- Keeps mains parts on a circuit board apart from the earthed steel case round them. Mains up to 240 V with a 400 V bus behind it, V-0, warm moving air.
- Datum: case's lower front left corner; x right, y back, z up.
- Case inside: floor z 0.8, left wall x 0.8, cover's bends from z 37.9 up. On the right, rivet ends reach in to x 66.0.
- Board: x 3–65, underside z 4, lead ends down to z 2.8. Mains parts lie between y 34 and 136. Bare metal needs 2.5 mm of air.
- Posts through the floor area: 4.2 mm at (7, 56) and (61, 38); 5.1 mm at (10, 104) and (48, 106).
- Lugs on the left wall: y 39–51 and 136–148, above z 30.
- A spring on the right swings inward ahead of y 51, above z 20.
- The case's corner is cut away from y 156.
- 200,000 a year, laid in by hand before the board.

The lead ends hang 2 mm over the floor where 2.5 mm is needed, so the floor has to be covered, and the side walls with it. One U of film does all three without seams at the corners.

Polycarbonate film of 0.25 mm, V-0, costs little room and holds a crease. It is cut with a steel-rule die and creased along two lines.

It runs from y 32 to 152. That is 16 mm past the last mains parts, and it stops short of the cut-away corner. The right side stands at x 65.95, just inside the rivet ends, and both sides end at z 37.9, below the cover's bends.

The holes clear the posts by 0.3 mm all round. Two notches on the left clear the lugs by 1 mm. On the right the film is cut away above z 19.5 as far back as y 47, so the spring can swing.

The model, in CadQuery:

```python
"""Liner. Film under and beside the mains side, notched for the spring on the right and the lugs on the left; it ends before the case's cut-away corner."""

import cadquery as cq

W = 68
H = 39.5
T, R = 0.8, 0.8  # the case's sheet and its inside bend radius
B = R + T  # a bend's outside radius
LEFT_SCREWS_Y, LUG_W, LUG_Z = (45, 142), 12, 30  # the middles of the cover's two lugs, their width and their lower edge
LEAF_Z = (20, 35)  # lower and upper edge of the spring on the right
FLEX_Y = 51  # the spring bends from its first rivet
MOUNTS = [(7, 56), (61, 38), (7.5, 179.5), (55, 180)]
SPACERS, SPACER_D = [(10, 104), (48, 106)], 5.1  # soldered under the board's middle, and screwed from below
STANDOFF_D = 4.2
FILM = 0.25
LINER_X = 65.95
LINER_Y = (32, 152)


def window(x, y0, z0, y1, z1, radius=0.4):
    """A cutter with rounded corners, half the width long, from x towards +x."""
    return (
        cq.Workplane("YZ", origin=(x, y0, z0))
        .rect(y1 - y0, z1 - z0, centered=False)
        .extrude(W / 2)
        .edges("|X")
        .fillet(radius)
    )


left, right, top, r = T, LINER_X, H - B, 1
inner = r - FILM
liner = (
    cq.Workplane("XZ", origin=(0, LINER_Y[0], 0))
    .moveTo(left, top)
    .lineTo(left, T + r)
    .tangentArcPoint((r, -r))
    .lineTo(right - r, T)
    .tangentArcPoint((r, r))
    .lineTo(right, top)
    .lineTo(right - FILM, top)
    .lineTo(right - FILM, T + r)
    .tangentArcPoint((-inner, -inner))
    .lineTo(left + r, T + FILM)
    .tangentArcPoint((-inner, inner))
    .lineTo(left + FILM, top)
    .close()
    .extrude(LINER_Y[0] - LINER_Y[1])
)

liner = liner.cut(window(W / 2, 0, LEAF_Z[0] - 0.5, FLEX_Y - 4, 2 * H, 2))
for y in LEFT_SCREWS_Y:
    liner = liner.cut(window(0, y - LUG_W / 2 - 1, LUG_Z - 1, y + LUG_W / 2 + 1, 2 * H, 2))

liner = liner.cut(cq.Workplane("XY").pushPoints(MOUNTS[:2]).circle(STANDOFF_D / 2 + 0.3).extrude(H))
liner = liner.cut(cq.Workplane("XY").pushPoints(SPACERS).circle(SPACER_D / 2 + 0.3).extrude(H))

result = liner
```
